The arms of our classroom robot end in a simple mitten hand without moving fingers. Children will shake it, pull it and hang things on it: 0.2 kg in normal use, and a tug of 100 N along the arm that must not pull it off.

Measure from the shoulder axis down the arm. The arm is two shells that close on the hand from the body side and the outer side, and are bonded. They end at about 213 mm. At 196 mm the room inside them is 128 mm wide, 18 mm deep toward the body and 29 mm outward from the seam; nothing of the hand may start before 190. The tip should stay within 300 mm, so that a hanging arm clears the base.

One shape should fit left and right, 2,000 a year. Keep it light, since the shoulder motor lifts it.

A hand that only has to look right and survive tugging can be one hollow cup. It is moulded in ABS with a 2.5 mm wall, closed at the fingertips and open at the cuff, where the arm hides the opening.

It runs from 196 to 271 mm. The cuff is 116 mm wide and 43 mm deep, and every section after it is smaller. That taper does two jobs. The core and the cavity both draw along the arm, without slides. And the hand can't be pulled out: where the arm's shells end it is about 110 mm wide, so the wider cuff wedges behind them, and a tug doesn't rest on the glue alone.

About 17 mm of the cuff sits inside the arm. The gate is placed there too, out of sight.

Its outline is symmetrical across the width and differs only between the body side and the outer side, so one mitten fits both arms.

The part in build123d (millimetres):

```python
"""Mitten."""

import math
from functools import cache
from build123d import *

MITTEN_ROWS = [(196, 58, 17, 26, 1.4), (223, 53, 16, 25, 1.4), (248, 46, 14, 23, 1.4), (264, 38, 11, 19, 1.3), (271, 26, 4, 10, 1.1)]
MITTEN_WALL = 2.5


def even(rows, count):
    """Rows at even steps on smooth curves through the given ones."""
    steps = [math.hypot(b[0] - a[0], max(abs(v - u) for u, v in zip(a[1:5], b[1:5]))) for a, b in zip(rows, rows[1:])]
    rates = [[(v - u) / h for u, v in zip(a, b)] for a, b, h in zip(rows, rows[1:], steps)]
    inner = [[(p * k + q * h) / (h + k) for p, q in zip(a, b)] for a, b, h, k in zip(rates, rates[1:], steps, steps[1:])]
    slopes = [[2 * p - q for p, q in zip(rates[0], inner[0])], *inner, [2 * p - q for p, q in zip(rates[-1], inner[-1])]]
    out = []
    for i in range(count):
        s, k = i * sum(steps) / (count - 1), 0
        while k < len(steps) - 1 and s > steps[k]:
            s, k = s - steps[k], k + 1
        t, h = s / steps[k], steps[k]
        out.append([(1 + 2 * t) * (1 - t) ** 2 * a + t * (1 - t) ** 2 * h * p + t * t * (3 - 2 * t) * b + t * t * (t - 1) * h * q
                    for a, b, p, q in zip(rows[k], rows[k + 1], slopes[k], slopes[k + 1])])
    return out


def conic_ring(z, x0, x1, y0, y1, full, mid, each=8):
    """Points on four conic quarters that reach from x0 to x1 and from y0 to y1, widest at x = mid."""
    points = []
    for k in range(4 * each):
        quarter, i = divmod(k + each // 2, each)
        t = i / each if quarter % 2 == 0 else 1 - i / each
        bulge = 2 * full * t * (1 - t)
        u, v = (((1 - t) ** 2 + bulge) / ((1 - t) ** 2 + bulge + t * t), (t * t + bulge) / ((1 - t) ** 2 + bulge + t * t))
        points.append(Vector(mid + u * ((x0 if quarter in (1, 2) else x1) - mid), v * (y0 if quarter in (2, 3) else y1), z))
    return points


def body(rows, inset=0, count=24):
    """A smooth solid along z through rows (z, x0, x1, y0, y1, fullness, mid), or the room that lies inset inside it."""
    rings, wires = [conic_ring(*row) for row in even(rows, count)], []
    for k, ring in enumerate(rings):
        if k == 0:
            along = [b * 4 - a * 3 - c for a, b, c in zip(*rings[:3])]
        elif k == count - 1:
            along = [c * 3 - b * 4 + a for a, b, c in zip(*rings[-3:])]
        else:
            along = [b - a for a, b in zip(rings[k - 1], rings[k + 1])]
        points = [p - (ring[(i + 1) % len(ring)] - ring[i - 1]).cross(along[i]).normalized() * inset for i, p in enumerate(ring)]
        if k in (0, count - 1):  # the ends stay flat
            level = sum(p.Z for p in points) / len(points)
            points = [Vector(p.X, p.Y, level) for p in points]
        wires.append(Wire([Edge.make_spline(points, periodic=True, parameters=list(range(len(points) + 1)))]))
    return Solid.make_loft(wires)


def slab(x=(-500, 500), y=(-500, 500), z=(-500, 1000)):
    """The room between planes, to trim a shell with."""
    return Solid.make_box(x[1] - x[0], y[1] - y[0], z[1] - z[0], Plane((x[0], y[0], z[0])))


def limb(rows):
    return [(s, -half, half, -inward, outward, full, 0) for s, half, inward, outward, full in rows]


@cache
def mitten_body(inset):
    rows = [(MITTEN_ROWS[0][0] - 2 * (inset > 0), *MITTEN_ROWS[0][1:]), *MITTEN_ROWS[1:]]
    return body(limb(rows), inset, 14)


with BuildPart() as mitten:
    add(mitten_body(0))
    add(mitten_body(MITTEN_WALL) & slab(z=(0, MITTEN_ROWS[-1][0] - MITTEN_WALL)), mode=Mode.SUBTRACT)

result = mitten.part
```
